This is the main case part of a 1U rack power unit, 3,000 a year. It carries everything else. The unit weighs about 3.4 kg, and its cords add 100 N, 324 mm behind the front. Indoor use; it must be earthed.

Datum: front face, underside, mid-width; mm.
- Case: 433 wide, 236 deep; flat cover on top at z 42.65.
- Cover screws M3: (-180/-70/40/203, 7.5), (±209, 98/176).
- Front bay: open from x 58.2 to 191.8.
- Lamps, 3 mm: x -24.3 and -4.3 at z 11.9/26.9; x 15.7, z 19.4. Lamp-board posts: x -33.3/24.7, z 19.4.
- Board posts: (-175/197, 34), (-59/81, 46), (-175/-59/81/197, 105), (-155/-71/13/121, 119/165).
- Earth studs M4: (140/162/184, 160).
- Bay cradle, M3 from below: (52.1/200.5, 17.65), (80/160, 32.3).
- Rear panel, M3: from below (±71.5/±199, 228.5); through the sides at y 230, z 21.8.
- Rack ears, M4 into the sides: y 14/38/86/110/128/152/200/224, z 11.2/32.4.

The case needs a floor, two sides and a front wall with a gap for the bay, all earthed together. One folded sheet gives that without joints: DC01 steel, 1 mm, turret punched, folded and powder coated, with threads and earth points masked.

The front wall has 12 mm top flanges on both sides of the bay, and the sides have the same from y = 75 back. They stiffen the edges and take the cover's screws. The floor runs on as a sill under the bay. Reliefs 1.5 mm wide end the side flanges and the sill, so the bends don't tear.

A 1 mm sheet holds too little thread, so the ear and cover screws go into drawn collars. These give 2.2 mm of thread for M4 and 2.1 mm for M3. Screws from below and through the sides sit in countersinks 0.7 mm deep, which keeps the outside flush for the neighbouring units and the ears. The posts and studs get plain round holes for clinched parts, 4.2 and 4 mm. The lamp holes are 3.6 mm, 0.3 mm clear all round.

The part in FreeCAD (millimetres):

```python
"""Base."""

import FreeCAD as App
import Part
from FreeCAD import Vector

WIDTH, DEPTH, HEIGHT = 433, 236, 43.65  # rack 19, 1U
MID = HEIGHT / 2
T, R = 1, 1  # sheet, inside bend radius
SIDE, WALL_H = WIDTH / 2, HEIGHT - T
INSIDE = SIDE - T - 0.2  # half width of what stands between the sides
NOTCH, RELIEF = R + T + 0.5, 1.5  # a relief's depth from the outer corner, and its width
FLANGE, SCREW_IN = 12, 7.5
LEDGE_FROM = 75  # the sides' top flanges begin behind the brake's punch
BAY = (58.2, 191.8)
COLLAR_H = {3: 1.1, 4: 1.2}
SINK_HOLE = 3.3
SINK_M3 = 4.7
STANDOFF_D = 4.2
SIDE_HOLES_Y = [119 + s * d for s in (-1, 1) for d in (9, 33, 81, 105)]
SIDE_HOLES_Z = (MID - 10.6, MID + 10.6)
CORNER_SCREW_Y = 230
FRONT_SCREWS = [(x, SCREW_IN) for x in (-180, -70, 40, 203)]
LEDGE_SCREWS = [(s * (SIDE - SCREW_IN), y) for s in (-1, 1) for y in (98, 176)]
REAR_SCREWS = [(x, DEPTH - SCREW_IN) for x in (-199, -71.5, 71.5, 199)]  # from below, into the rear panel
STUD_D, STUDS = 4, [(x, 160) for x in (140, 162, 184)]
LED_HOLE = 3.6
LAMP_X, LAMP_Z, LAMP_PITCH = -4.3, 19.4, (20, 15)
LAMPS = [(i * LAMP_PITCH[0], s * LAMP_PITCH[1] / 2) for i in (-1, 0) for s in (1, -1)] + [(LAMP_PITCH[0], 0)]
LAMP_POSTS = [(-29, 0), (29, 0)]
MODULE_X = sum(BAY) / 2
FACE_T = 1.5
SHELL_X = -4.2
SHELL_W = 120.8
SHELL_DEPTH = 22.5
TRANSFER_AT = (11, 28)
TRANSFER_POSTS = [(s * x, y) for s in (-1, 1) for x, y in ((186, 6), (70, 18), (186, 77), (70, 77))]
OUTLET_AT = (-29, 114)
OUTLET_POSTS = [(x, y) for x in (-126, -42, 42, 150) for y in (5, 51)]
FLOOR_POSTS = [(at[0] + x, at[1] + y) for at, posts in ((TRANSFER_AT, TRANSFER_POSTS), (OUTLET_AT, OUTLET_POSTS)) for x, y in posts]
PLAY = 0.3
CRADLE_X = [MODULE_X + SHELL_X - SHELL_W / 2 - PLAY - T, BAY[1] + 1.7]  # outer faces
CRADLE_Y = FACE_T + SHELL_DEPTH + PLAY + T
FOOT_Y = (12.5, CRADLE_Y - NOTCH)
CRADLE_SCREWS = [(CRADLE_X[0] - 7, sum(FOOT_Y) / 2), (CRADLE_X[1] + 7, sum(FOOT_Y) / 2), (80, CRADLE_Y + 7), (160, CRADLE_Y + 7)]

X, Y, Z = Vector(1, 0, 0), Vector(0, 1, 0), Vector(0, 0, 1)


def block(xs, ys, zs):
    """A box between two limits, low and high, on each axis."""
    return Part.makeBox(xs[1] - xs[0], ys[1] - ys[0], zs[1] - zs[0], Vector(xs[0], ys[0], zs[0]))


def rounded(solid, radius, picked):
    """The solid with a fillet on each edge whose middle is picked."""
    return solid.makeFillet(radius, [e for e in solid.Edges if picked(e.CenterOfMass)])


def pegs(points, axis, d, length):
    """Cylinders that stand on a plane."""
    return [Part.makeCylinder(d / 2, length, p, axis) for p in points]


def sinks(points, axis):
    """Screw holes through the sheet, with 90 degree countersinks at the points."""
    cones = [Part.makeCone(SINK_M3 / 2, 0, SINK_M3 / 2, p, axis) for p in points]
    return pegs(points, axis, SINK_HOLE, T) + cones


# floor and sides
def floor_bend(c):
    return abs(c.x) > INSIDE and c.z < NOTCH


base = rounded(block((-SIDE, SIDE), (0, DEPTH), (0, WALL_H)), R + T, floor_bend)
base = base.cut(rounded(block((T - SIDE, SIDE - T), (0, DEPTH), (T, HEIGHT)), R, floor_bend))
base = base.cut(block((-SIDE, SIDE), (LEDGE_FROM - RELIEF, DEPTH), (WALL_H - NOTCH, WALL_H)))
base = base.cut(block((-SIDE, SIDE), (0, NOTCH), (0, NOTCH)))


# the sides' top flanges
def ledge_bend(c):
    return c.x > INSIDE and c.z > WALL_H - NOTCH


ledge = rounded(block((SIDE - FLANGE, SIDE), (LEDGE_FROM, DEPTH), (MID, WALL_H)), R + T, ledge_bend)
ledge = ledge.cut(rounded(block((0, SIDE - T), (LEDGE_FROM, DEPTH), (0, WALL_H - T)), R, ledge_bend))
base = base.fuse([ledge, ledge.mirror(Vector(0, 0, 0), X)])


# the front, on both sides of the bay
def front_bend(c):
    return c.y < NOTCH and abs(c.z - MID) > NOTCH


for span in ((-INSIDE, BAY[0]), (BAY[1], INSIDE)):
    front = rounded(block(span, (0, FLANGE), (0, WALL_H)), R + T, front_bend)
    front = front.cut(rounded(block(span, (T, DEPTH), (T, WALL_H - T)), R, front_bend))
    front = front.cut(block(span, (NOTCH, DEPTH), (0, T)))
    base = base.fuse(front)
base = base.fuse(block((BAY[0] + RELIEF, BAY[1] - RELIEF), (0, NOTCH), (0, T)))  # the bay's sill
for xs in ((-SIDE, NOTCH - SIDE), (SIDE - NOTCH, SIDE)):
    base = base.cut(block(xs, (0, NOTCH), (0, NOTCH)))

# drawn and tapped collars that rise from the sheet's face
side_holes = [(y, z) for y in SIDE_HOLES_Y for z in SIDE_HOLES_Z]
top_screws = FRONT_SCREWS + LEDGE_SCREWS
base = base.fuse(
    pegs([Vector(T - SIDE, y, z) for y, z in side_holes], X, 4 + T, COLLAR_H[4])
    + pegs([Vector(SIDE - T, y, z) for y, z in side_holes], -X, 4 + T, COLLAR_H[4])
    + pegs([Vector(x, y, WALL_H - T) for x, y in top_screws], -Z, 3 + T, COLLAR_H[3])
)
base = base.cut(
    pegs([Vector(-SIDE, y, z) for y, z in side_holes], X, 4, WIDTH)
    + pegs([Vector(x, y, WALL_H) for x, y in top_screws], -Z, 3, T + COLLAR_H[3])
)

# countersinks, from outside
base = base.cut(
    sinks([Vector(SIDE, CORNER_SCREW_Y, MID)], -X)
    + sinks([Vector(-SIDE, CORNER_SCREW_Y, MID)], X)
    + sinks([Vector(x, y, 0) for x, y in REAR_SCREWS + CRADLE_SCREWS], Z)
)

# plain holes in the floor and the front
base = base.cut(
    pegs([Vector(x, y, 0) for x, y in FLOOR_POSTS], Z, STANDOFF_D, T)
    + pegs([Vector(x, y, 0) for x, y in STUDS], Z, STUD_D, T)
    + pegs([Vector(LAMP_X + x, 0, LAMP_Z + z) for x, z in LAMPS], Y, LED_HOLE, T)
    + pegs([Vector(LAMP_X + x, 0, LAMP_Z + z) for x, z in LAMP_POSTS], Y, STANDOFF_D, T)
)

result = base.removeSplitter()
Part.show(result)
```
